Servos in the wing and tailplane hang on covers that close an opening in the underside, and the 0.5 mm aluminium skin there can't hold a screw. Design what the cover's four M4 screws go into. They sit 56 mm apart along the span and 132 mm along the chord. From the middle of that pattern, the opening runs 29 mm one way and 32.5 mm the other along the span, and 58 mm each way along the chord; it must stay clear for the servo. The skin is flat there. At its peak the servo puts 14 N m and a 440 N push into the cover. Operators change servos at the strip. Seven per aircraft, 455 a year.

Four loose nuts would leave the skin's edge limp round a large hole. One flat frame, bonded inside the skin, holds all the threads and stiffens the opening.

It is 4 mm aluminium, so each M4 screw gets a thread as deep as its diameter, which stands repeated use. The 14 N m pulls on the screw pairs with 14,000 / 132 = 106 N, or 53 N a screw, and the push adds 110 N of shear each. Both are small for M4.

The window matches the skin's opening. The rim is 16 mm wide at the two ends, where the screws are, and about 9 mm along the sides. The frame is laser-cut, tapped in a jig and anodised, with the threads left bare.

The model, in FreeCAD:

```python
"""Servo frame: x along the span, y along the chord toward the hinge.

The origin is level with the servo's arm and shaft, at half the frame's thickness; the middle of the screw pattern is at (21, -26).
"""

import FreeCAD as App
import Part
from FreeCAD import Vector

COVER_X = (-14, 56)
COVER_Y = (-100, 48)
COVER_HOLES = [(x, y) for x in (-7, 49) for y in (-92, 40)]
BAY_X, BAY_Y, SERVO_FRAME_T = (-8, 53.5), (-84, 32), 4


def window(u0, u1, v0, v1, r):
    """A block of the frame's thickness with rounded upright edges."""
    block = Part.makeBox(u1 - u0, v1 - v0, SERVO_FRAME_T, Vector(u0, v0, -SERVO_FRAME_T / 2))
    upright = [e for e in block.Edges if e.BoundBox.ZLength > SERVO_FRAME_T / 2]
    return block.makeFillet(r, upright)


def servo_bay(screw_d):
    """The opening for a servo, with the holes for its cover's screws."""
    bay = [window(*BAY_X, *BAY_Y, 3)]
    for x, y in COVER_HOLES:
        bay.append(Part.makeCylinder(screw_d / 2, SERVO_FRAME_T, Vector(x, y, -SERVO_FRAME_T / 2)))
    return bay


frame = window(COVER_X[0] - 3, COVER_X[1] + 6, *COVER_Y, 6)
frame = frame.cut(servo_bay(4))

result = frame
Part.show(result)
```
